The moving table of an orbital shaker is top-heavy. A pair of weights under its aluminium carrier lowers the centre of mass.
- Each: 0.7 to 0.8 kg, centre of mass 16 to 19 mm below the carrier's underside.
- Carrier floor: 8 mm thick, with M5 threads at x ±40, y ±28 from its axis; one weight on each side.
- The carrier's axis runs on a circle of 1.5 mm radius round the motor's axis, at up to 3,000 rpm (148 m/s²).
- Measured from the motor's axis: motor surface at 25 mm radius, chassis walls at x ±65 and y ±47. A tray lies 38 mm below the carrier.
- Leaf springs guide the carrier. Two run along x past the weights, at y −48.7 and 45.7 from the motor's axis; at their end near x −63 they don't follow the carrier in y. The bar that holds them there, and the carrier's own flange opposite, face the weights at x ±63 from the carrier's axis and follow it in x.
- Keep 2 mm of air throughout the orbit.
- Screws go in from below and may not stand out.
- Dry, inside a housing; 4,000 a year.

Mass in little room means steel, and a plain block can be sawn from bright bar without any tooling.

Across, the motor leaves room from 28.5 mm once orbit and air are taken off. Bar and flange, which follow the carrier, leave it up to 61 mm, and the wall up to 61.5 mm; the block fills 29 to 61. Along y it is 84 mm, and 35 mm high, which leaves 3 mm above the tray. Its mass is 3.2 × 8.4 × 3.5 cm × 7.85 = 739 g, less 18 g for the holes. The centre lies about 17.5 mm down.

The nearer leaf spring sets the length. The block reaches 42 + 1.5 = 43.5 mm from the motor's axis, which leaves 2.2 mm to the leaf at 45.7 mm. A block of 86 mm would leave only 1.2 mm where 2 mm are needed.

Two M5 screws hold it. Their 5.5 mm holes stand 5 mm inward of the block's middle, to meet the carrier's threads. Counterbores 6 mm deep swallow the 5 mm heads. The side load of 0.72 × 148 = 107 N is small for two tight M5 screws, and friction carries it.

Zinc, 8 µm, keeps off rust.

The part in OpenSCAD (millimetres):

```openscad
// Counterweight on the carrier's +x side, centred on the origin; the other is turned half round.
// The carrier's axis stands at x = -45 and its underside at z = 17.5.

$fn = 96;

WEIGHT = [32, 84, 35];
WEIGHT_X = 45;
WEIGHT_PITCH = [80, 56];
WEIGHT_BORE = [10, 6];  // diameter, depth
CLEAR = 5.5;            // M5
eps = 0.01;

// Through hole along +z from the origin, counterbored at its start
module counterbore_hole() {
    translate([0, 0, -eps])
        cylinder(d = CLEAR, h = WEIGHT[2] + 2 * eps);
    translate([0, 0, -eps])
        cylinder(d = WEIGHT_BORE[0], h = WEIGHT_BORE[1] + eps);
}

difference() {
    cube(WEIGHT, center = true);
    for (y = [-1, 1] * WEIGHT_PITCH[1] / 2)
        translate([WEIGHT_PITCH[0] / 2 - WEIGHT_X, y, -WEIGHT[2] / 2])
            counterbore_hole();
}
```
